- Carries one end of a removable bar with satellite antennas, above a rack on a field machine. 200 a year, two on each machine.
- It stands on the flat top of a steel box tube, 35 mm wide. That face is the datum.
- The antenna head slides over it from above. The head is a square tube, 31 mm inside, from 235 to 420 mm, closed at the top.
- One M8 bolt crosses head and post at 260 mm, across the machine, and sets the height.
- The head and its half of the bar weigh about 2 kg.
- A branch may push sideways with 200 N at the top of the head.
- Rain, sun and vibration. The antennas must not wobble.

The head's 31 mm square bore suggests a 30 mm round tube. It touches near the middle of each flat, slides on easily with 0.5 mm to each side, and leaves 2.5 mm of the box tube below on each side for the weld.

A wall of 2 mm in S355 is enough: 200 N at 420 mm give 84 N m at the foot, and 73 MPa on a modulus of 1,155 mm³.

The post is sawn to 390 mm. So 155 mm of it stand inside the head, and the play allows less than half a degree of tilt before the bolt clamps it. It stops 30 mm under the head's closed top, so the head hangs on its bolt and the hole alone sets the height.

That hole is 9 mm, drilled through both walls at 260 mm in a jig. The post is welded to the rack and powder coated with it.

The part in build123d (millimetres):

```python
"""Antenna post."""

from build123d import *

UP, DOWN, BACK, AHEAD, RIGHT, LEFT = (Vector(v) for v in ((0, 0, 1), (0, 0, -1), (1, 0, 0), (-1, 0, 0), (0, 1, 0), (0, -1, 0)))
ON_BASE = (Align.CENTER, Align.CENTER, Align.MIN)
CLEAR = {3: 3.4, 4: 4.5, 5: 5.5, 6: 6.6, 8: 9, 10: 11, 12: 13.5}
RACK_TUBE = (30, 2)
RACK_BAR = (35, 25, 2)
RACK_TOP = 1850
HEAD_Z = (2110, 2295)


def place(at, z=UP, x=None):
    return Location(Plane(Vector(at), x_dir=x, z_dir=z))


def drill(d, depth, points, way=UP):
    """Holes in the piece that is being built."""
    with Locations(*[place(p, way) for p in points]):
        Cylinder(d / 2, depth, align=ON_BASE, mode=Mode.SUBTRACT)


def boss(d, high, points=((0, 0, 0),), way=UP):
    with Locations(*[place(p, way) for p in points]):
        Cylinder(d / 2, high, align=ON_BASE)


def round_bar(d, wall, z0, z1, holes=None, edge=0):
    """Tube or rod along z; holes: the heights of cross holes along y, by diameter."""
    with BuildPart() as part:
        boss(d, z1 - z0, [(0, 0, z0)])
        if edge:
            chamfer(part.edges().filter_by(GeomType.CIRCLE), edge)
        if wall:
            drill(d - 2 * wall, z1 - z0, [(0, 0, z0)])
        for size, heights in (holes or {}).items():
            drill(size, d, [(0, d / 2, z) for z in heights], LEFT)
    return part.part


foot = RACK_TOP + RACK_BAR[1]

result = round_bar(*RACK_TUBE, 0, HEAD_Z[1] - 30 - foot, {CLEAR[8]: [HEAD_Z[0] + 25 - foot]})
```
